A small check valve feeds the oil damper in a belt tensioner. Its ball and spring need something to hold them over the seat and limit the ball's lift to 0.3 mm.

Zero is the seat's face on the chamber side. The ball is 4 mm across, and when shut its centre is 1.13 mm above zero. The spring, 3.6 mm outside and 3.2 mm inside, sits on the ball and must be backed 4.03 mm above zero. Round the seat is an 11 mm bore. It ends 0.4 mm above zero at a ledge, where the chamber narrows to 10 mm. The damper's plunger comes down to 5.5 mm above zero. The open valve has 1.9 mm² of flow area, which you shouldn't throttle. 100,000 a year, always in oil.

The 0.4 mm between seat and ledge is just right for a sheet-metal brim, clamped when the seat is pressed in. So the part is a small hat in 0.4 mm DC01 steel, drawn in three steps, trimmed and pierced. It stays uncoated, as it lives in oil.

The brim is 10.8 mm across, to drop into the bore and still catch the ledge. The cage is 4.6 mm inside: 0.3 mm round the ball guides it and leaves about 4 mm² for the oil. Two cross holes of 1.8 mm add up to 5.1 mm², so neither throttles the valve.

The cage's floor backs the spring at 4.03 mm. A dimple in its middle, inside the coils, stands 0.6 mm proud and meets the ball after 0.3 mm of lift, so the spring is never crushed. The whole ends 4.43 mm above the seat, about 1 mm short of the plunger.

The model, in CadQuery:

```python
"""Valve retainer. A cage for ball and spring, whose dimple limits the lift. The valve seat clamps its brim.

It is drawn upside down: z = 0 is the outside of the closed end, and +Z points to the seat, whose face (the brief's zero) is at z = CAGE_H.
BALL_Z and CAGE_Z are heights above the seat's far face, which is VALVE_T below the brief's zero.
"""

from math import sqrt, tan
import cadquery as cq

VALVE_T = 3
VALVE_MOUTH_D = 3.4
BALL_D = 4
BALL_LIFT = 0.3
RETAINER_D, RETAINER_T, CAGE_D, DIMPLE_H, PORT_D, PORT_Z = 10.8, 0.4, 5.4, 0.6, 1.8, 2.4
BALL_Z = VALVE_T - VALVE_MOUTH_D / 2 + BALL_D / sqrt(2)
CAGE_Z = BALL_Z + BALL_D / 2 + BALL_LIFT + DIMPLE_H
CAGE_H = CAGE_Z + RETAINER_T - VALVE_T


def pressing(thickness, *line):
    """A round pressing. The line is its lower face, through (radius, z) and (radius, z, corner radius)."""
    points = [cq.Vector(p[0], p[1]) for p in line]
    ways = [(b - a).normalized() for a, b in zip(points, points[1:])]
    steps = [cq.Vector(-w.y, w.x) * thickness for w in ways]

    # Ends of the straight stretches, on the lower and the upper face
    lower, upper = [points[0]], [points[0] + steps[0]]
    for i in range(1, len(line) - 1):
        setback = line[i][2] * tan(ways[i - 1].getAngle(ways[i]) / 2)
        start = points[i] - ways[i - 1] * setback
        end = points[i] + ways[i] * setback
        lower += [start, end]
        upper += [start + steps[i - 1], end + steps[i]]
    lower.append(points[-1])
    upper.append(points[-1] + steps[-1])

    profile = cq.Workplane("XZ").moveTo(upper[0].x, upper[0].y)
    for face in (lower, upper[::-1]):
        profile = profile.lineTo(face[0].x, face[0].y)
        for start, end in zip(face[1:-1:2], face[2:-1:2]):
            profile = profile.lineTo(start.x, start.y).tangentArcPoint((end.x, end.y), relative=False)
        profile = profile.lineTo(face[-1].x, face[-1].y)
    return profile.close().revolve(360, (0, 0), (0, 1))


def cage(brim):
    return pressing(RETAINER_T, (0, DIMPLE_H), (0.5, DIMPLE_H, 0.5), (1.3, 0, 0.8), (CAGE_D / 2, 0, 0.8), (CAGE_D / 2, CAGE_H - RETAINER_T, 0.6), (brim / 2, CAGE_H - RETAINER_T))


ports = cq.Workplane("YZ", origin=(0, 0, PORT_Z)).circle(PORT_D / 2).extrude(CAGE_D, both=True)
retainer = cage(RETAINER_D).cut(ports)

result = retainer
```
